- Rear half of the box that joins a subframe's two rails. It closes a front pressing already designed.
- Datum: x from the car's centreline, y toward the body from the rail axes, d forward from the box's rear face. The box is 28 mm thick.
- Front shell: 2.28 mm sheet, walls ending at d = 4. Outside profile (x, y), mirrored: road side (26, −54), (42, −60), (180, −60), (196, −54), (246, −54), (262, −48), radii 12, then level; body side (160, 5) radius 150, (268, 62) radius 60, (318, 22) radius 30, then level.
- Three 13 mm boss shanks enter from the road side at x = 0 and ±220, d = 14.
- The front shell has 6 mm paint drains in its road side at x = ±150 and 6 mm air vents in its body side at x = ±261, all at d = 14.
- Rail inner walls at x = ±383.5 at the rails' seam, y = 3.5; from there they lean 3° away from the box, to corners at about y = ±22.5 with radii of 6.5 on the road side and 8 on the body side. The front shell's road-side wall stops at x = ±344; from there its edge runs from y = −40 to −22.5 at the rail.
- 576 N·m of bending at each end in cornering, shared with console shells that enclose the box from about x = ±330 outward.
- Dip painted inside and out; 200,000 a year.

I make this a shallow tray that slides inside the front shell, so the long seam is a lap that a robot can weld. It is 11 mm deep, which overlaps the front shell by 7 mm. There is 0.5 mm of play a side; the fixture pushes it toward the road, leaving 0.1 mm there and 0.9 mm on the body side. At the front shell's edge the tray's 6 mm corner has begun to curve away, so the bead bridges about 0.4 and 1.2 mm.

The sheet is 2.28 mm S355MC like its partner, drawn, trimmed and pierced. At the rails only the two upright walls and the body-side wall are left, 45 mm deep, with a modulus of about 1,960 mm³. Without the consoles they would see 576,000/1,960 ≈ 290 MPa.

The boss shanks reach back to d = 7.5 and would hit the tray's wall, so its edge has three notches, 14 mm wide and 4 mm deep. The ends are cut to the rails' walls with a 0.1 mm gap. Two 12 mm holes at x = ±250 let the paint through.

The model, in FreeCAD:

```python
"""Crossmember back.

z runs rearward from the tray's open edge, so d = 11 - z.
"""

import FreeCAD as App
import Part
from FreeCAD import Vector
from math import cos, radians, tan

THIN = 2.28
FIT, PLAY = 0.1, 0.5  # weld gaps: where a piece is clamped against another, and a side where it goes into one
SNUG = PLAY - FIT  # the fixture pushes such a piece to one side
DRAFT = 3  # of the rails' walls
LEAN = tan(radians(DRAFT))
RAIL_X = 406
RAIL_H, RAIL_IN, RAIL_R = 22.5, -22.5, 8  # the rail's half depth, its inner wall from its axis, and its corner radius on the body side
LEDGE_R = 6.5  # the rail's corner radius on the road side
DROP = 0.3  # the rail's road side is this much shallower at its inner corner
SEAM = 3.5
CONSOLE_IN = -76
CROSS_HALF = RAIL_X - 21
CROSS_W = 28
CROSS_R = 7
CROSS_LAP = 11
FACE = -60
RECESS = -54
TIP = -48
TIP_BACK = 22
CROSS_SIDE = [(26, RECESS, 12), (42, FACE, 12), (180, FACE, 12), (196, RECESS, 12), (246, RECESS, 12), (262, TIP, 12), (420, TIP, 10),
              (420, TIP_BACK, 10), (318, TIP_BACK, 30), (268, 62, 60), (160, 5, 150)]  # x, y, radius
CROSS_PLAN = CROSS_SIDE + [(-x, y, r) for x, y, r in reversed(CROSS_SIDE)]
CROSS_END = [(RAIL_X + CONSOLE_IN + 14, -70, 0), (RAIL_X + CONSOLE_IN + 14, TIP + 8, 10), (CROSS_HALF, -RAIL_H, 0), (CROSS_HALF, 70, 0)]  # in the console
CROSS_BOSSES = (-220, 0, 220)
CROSS_VENTS = [(-250, 10, 12), (250, 10, 12)]


def rounded(corners):
    """A face with a closed outline, through corners (x, y, radius)."""
    edges = []
    for i, (x, y, r) in enumerate(corners):
        before, after = corners[i - 1], corners[(i + 1) % len(corners)]
        corner = Vector(x, y, 0)
        u = (corner - Vector(before[0], before[1], 0)).normalize()
        v = (Vector(after[0], after[1], 0) - corner).normalize()
        turn = u.getAngle(v)
        start = corner - u * (r * tan(turn / 2))
        if i:
            edges.append(Part.LineSegment(end, start).toShape())
        else:
            first = start
        end = start
        if r:
            middle = corner + (v - u).normalize() * (r / cos(turn / 2) - r)
            end = corner + v * (r * tan(turn / 2))
            edges.append(Part.Arc(start, middle, end).toShape())
    edges.append(Part.LineSegment(end, first).toShape())
    return Part.Face(Part.Wire(edges))


BOSS_NOTCHES = [[(x - 7, -1, 0), (x + 7, -1, 0), (x + 7, 4, 3), (x - 7, 4, 3)] for x in CROSS_BOSSES]


def cross_back_form(inset):
    """The solid under the sheet, inset from its outer skin."""
    nested = THIN + PLAY
    plan = rounded(CROSS_PLAN).makeOffset2D(-(inset + nested))
    form = plan.extrude(Vector(0, 0, CROSS_LAP - inset))
    top = max(form.Faces, key=lambda face: face.CenterOfMass.z)
    form = form.makeFillet(CROSS_R - 1 - inset, top.Edges)
    return form.translated(Vector(0, -SNUG, 0))


cross = cross_back_form(0).cut(cross_back_form(THIN))
for x, y, d in CROSS_VENTS:
    cross = cross.cut(Part.makeCylinder(d / 2, CROSS_W, Vector(x, y, 0)))

# its ends saddle the rails
ends = rounded(CROSS_END + [(-x, y, r) for x, y, r in reversed(CROSS_END)]).extrude(Vector(0, 0, CROSS_W))
wall = RAIL_X + RAIL_IN - FIT
road = RAIL_H + SEAM - DROP + FIT  # depths of the rail's halves from the seam
body = RAIL_H - SEAM + FIT
rail = rounded([
    (RAIL_X, SEAM - road, 0),
    (wall + road * LEAN, SEAM - road, LEDGE_R + FIT),
    (wall, SEAM, 0),
    (wall + body * LEAN, SEAM + body, RAIL_R + FIT),
    (RAIL_X, SEAM + body, 0),
]).extrude(Vector(0, 0, CROSS_W + 2)).translated(Vector(0, 0, -1))
cross = cross.common(ends).cut(rail).cut(rail.mirror(Vector(0, 0, 0), Vector(1, 0, 0)))

for corners in BOSS_NOTCHES:
    notch = rounded(corners).extrude(Vector(0, 0, 20))
    notch = notch.rotated(Vector(0, 0, 0), Vector(1, 0, 0), 90)
    cross = cross.cut(notch.translated(Vector(0, RECESS + 10, 0)))

result = cross.removeSplitter()
Part.show(result)
```
